Design the push handle of a four-wheeled hose cart; 30,000 a year. It fits over two upright steel spigots, 29.2 mm across with their paint and 140 mm tall, that stand 416 mm apart between centres. Heights here are from the plane at the spigots' foot, which is 478 mm above the ground. An M6 bolt crosses each spigot from side to side, 36 mm up. The hand bar should lie 420 to 670 mm up and at least 100 mm behind the spigots, because the user presses it down to tip the cart on its rear wheels. A hanger for the spray gun, 384 mm wide, joins it at both sides about 350 mm up. Allow 150 N on the bar when pushed and 200 N when pressed down. The customer fits the handle, and the cart stays outdoors.

One steel tube, bent into a hoop, gives both legs and the hand bar. It is 32 mm outside with a 1.1 mm wall, so its 29.8 bore slips over the painted spigots with about 0.6 mm of play. The bore is left unpainted for that reason.

The legs rise 252 mm, then lean back 28 degrees for another 290. That puts the bar's centre 508 mm up and 136 mm back. A 150 N push gives each leg 38 Nm at its foot, about 48 MPa, well within S235. Pressing the bar down with 200 N gives each leg only about 14 Nm.

All four bends have an 80 mm radius and need one tool. The 6.6 mm bolt holes go through the legs' sides, where a push on the bar strains the tube least.

CAD program (CadQuery, mm):

```python
"""Handle."""

import math
import cadquery as cq

TUBE_D = 32
TUBE_BEND = 80
SIDE_Y = 208
SEAM_Z, KNEE_Z = 478, 730
HANDLE_LEAN, HANDLE_RISE = 28, 290
HANDLE_WALL = 1.1  # its raw bore slips over both coated spigots with about 0.6 of play
HANDLE_BOLT_UP = 36
BOLT_HOLE = 6.6


def both_sides(corners):
    return corners + [(x, -y, z) for x, y, z in reversed(corners)]


HANDLE_WAY = both_sides([(0, -SIDE_Y, 0), (0, -SIDE_Y, KNEE_Z - SEAM_Z),
                         (HANDLE_RISE * math.sin(math.radians(HANDLE_LEAN)), -SIDE_Y,
                          KNEE_Z - SEAM_Z + HANDLE_RISE * math.cos(math.radians(HANDLE_LEAN)))])


def rounded_way(corners, radius):
    """A polyline through the corners, with an arc of the given radius at each bend."""
    points = [cq.Vector(*p) for p in corners]
    edges = []
    here = points[0]
    for before, corner, after in zip(points, points[1:], points[2:]):
        along = (corner - before).normalized()
        onward = (after - corner).normalized()
        setback = radius * math.tan(along.getAngle(onward) / 2)
        start = corner - along * setback
        end = corner + onward * setback
        edges.append(cq.Edge.makeLine(here, start))
        edges.append(cq.Edge.makeTangentArc(start, along, end))
        here = end
    edges.append(cq.Edge.makeLine(here, points[-1]))
    return cq.Wire.assembleEdges(edges)


way = rounded_way(HANDLE_WAY, TUBE_BEND)

handle = (
    cq.Workplane("XY", origin=HANDLE_WAY[0])
    .circle(TUBE_D / 2)
    .circle(TUBE_D / 2 - HANDLE_WALL)
    .sweep(way, transition="transformed")
)

bolt_holes = (
    cq.Workplane("XZ", origin=(0, 0, HANDLE_BOLT_UP))
    .circle(BOLT_HOLE / 2)
    .extrude(SIDE_Y + TUBE_D, both=True)
)

result = handle.cut(bolt_holes)
```
